A steel air receiver needs a point where the installer can bolt an earth cable. The point sits under the tank and is added before coating.

1. It joins the domed bottom, a sphere of 383 mm outside radius, at a spot 21° round from the lowest point and 128 mm above the floor.
2. It takes an M8 bolt with a cable terminal and washer up to 20 mm across, on bare metal.
3. The bolt's centre is at least 25 mm from the dome, for a spanner.
4. It keeps 70 mm or more above the floor.
5. It carries only the cable's weight and the tightening of the bolt.
6. 3,000 a year.

Mild steel S235 welds straight to the tank and conducts well enough, so a flat tab does the job. It is laser-cut from 3 mm sheet, with no bends.

The tab is 30 mm wide. That leaves 10.5 mm of metal round the 9 mm hole, and a 20 mm terminal lies fully on it. The hole's centre is 30 mm from the welded edge, which gives the spanner its room. The end is a 15 mm radius about the hole, so there is no corner to catch a hand under the tank, and it stays about 85 mm above the floor.

The welded edge is straight. Over 30 mm the dome falls away by only 0.3 mm at each end, which a fillet weld bridges, so a curved cut is not needed. The eye is masked when the tank is coated.

The model, in CadQuery:

```python
"""Earthing lug. It hangs from the head along -Y."""

import cadquery as cq

LUG_WIDTH = 30
LUG_DROP = 30  # to its hole
LUG_T = 3
LUG_HOLE = 9  # for M8

result = (
    cq.Workplane("XY")
    .moveTo(-LUG_WIDTH / 2, 0)
    .lineTo(-LUG_WIDTH / 2, -LUG_DROP)
    .threePointArc((0, -LUG_DROP - LUG_WIDTH / 2), (LUG_WIDTH / 2, -LUG_DROP))
    .lineTo(LUG_WIDTH / 2, 0)
    .close()
    .moveTo(0, -LUG_DROP)
    .circle(LUG_HOLE / 2)
    .extrude(LUG_T / 2, both=True)
)
```
